This pad joins a manipulator's inner arm to the slewing ring above it. The datum is the slew axis where it meets the arm's top face. The arm is a tube 120 mm wide, 132 mm over the 6 mm cheeks on its sides, which run 108 mm each way from the axis. The ring's inner race has a 145 mm bore, is 222 mm across and must be centred; its twelve M12 screws, on a 175 mm circle, reach 17 mm below its face. The outer race begins 6 mm higher. A rotary air union, with a 48 mm body and 76 mm flange, hangs through the middle on three M6 screws at 31 mm radius. The joint carries 8.9 kN m of tilt, and the ring needs a flat face. Build rate: 100 a year.

The worst ring screw sees about 4 × 8.9 / (12 × 0.175) = 17 kN, so the pad needs real thread depth. It is laser-cut from 20 mm S355, and 18.5 mm remains under the race, enough for the screws' 17 mm.

The outline joins a 222 mm disc, which backs the whole race, to a 220 x 140 mm rectangle. The rectangle covers the cheeks and leaves 4 mm each side for their welds. Its corners pass under the outer race, in the 6 mm gap.

Welding warps the plate, so the face is milled afterwards. Taking off 1.5 mm leaves a pilot 144.8 mm across that centres the race with 0.1 mm of play all round. The union's body passes a 50 mm hole, and its flange sits on the pilot, inside the race's bore.

CAD program (FreeCAD, mm):

```python
"""Slew pad."""

import math
import FreeCAD as App
import Part
from FreeCAD import Vector


def toward(start, length, angle):
    return start[0] + length * math.cos(math.radians(angle)), start[1] + length * math.sin(math.radians(angle))


# radii of rings and bolt circles; screws
BORE = 72.5
TRACK = 111
INNER = 87.5
SCREW = 12
# the inner arm's pad and its length behind the axis
PLATE = 20  # carries 8.9 kN m of tilt
TAIL = 110
RING_BOLTS = 12
RING_PLAY = 0.1
FACING = 1.5
PAD_HALF = 70
UNION_HOLE = 50
UNION_SCREWS = [toward((0, 0), 31, 60 + 120 * k) for k in range(3)]


def bolt_circle(radius, count=RING_BOLTS):
    return [toward((0, 0), radius, (k + 0.5) * 360 / count) for k in range(count)]


def pad_bores():
    return [(Vector(*p, 0), SCREW, PLATE) for p in bolt_circle(INNER)] + [(Vector(*p, 0), 6, PLATE) for p in UNION_SCREWS]


def drill(piece, bores):
    """Cuts drilled, reamed and tapped holes in the piece that is being built."""
    return piece.cut([Part.makeCylinder(d / 2, depth, at) for at, d, depth in bores])


height = PLATE - FACING
arm = Part.makeBox(2 * TAIL, 2 * PAD_HALF, height, Vector(-TAIL, -PAD_HALF, 0))
arm = arm.makeFillet(4, [e for e in arm.Edges if e.BoundBox.ZLength > height / 2])

pad = Part.makeCylinder(TRACK, height).fuse(arm).removeSplitter()
pad = pad.fuse(Part.makeCylinder(BORE - RING_PLAY, PLATE)).removeSplitter()
pad = pad.cut(Part.makeCylinder(UNION_HOLE / 2, PLATE))
pad = drill(pad, pad_bores())

result = pad.removeSplitter()
Part.show(result)
```
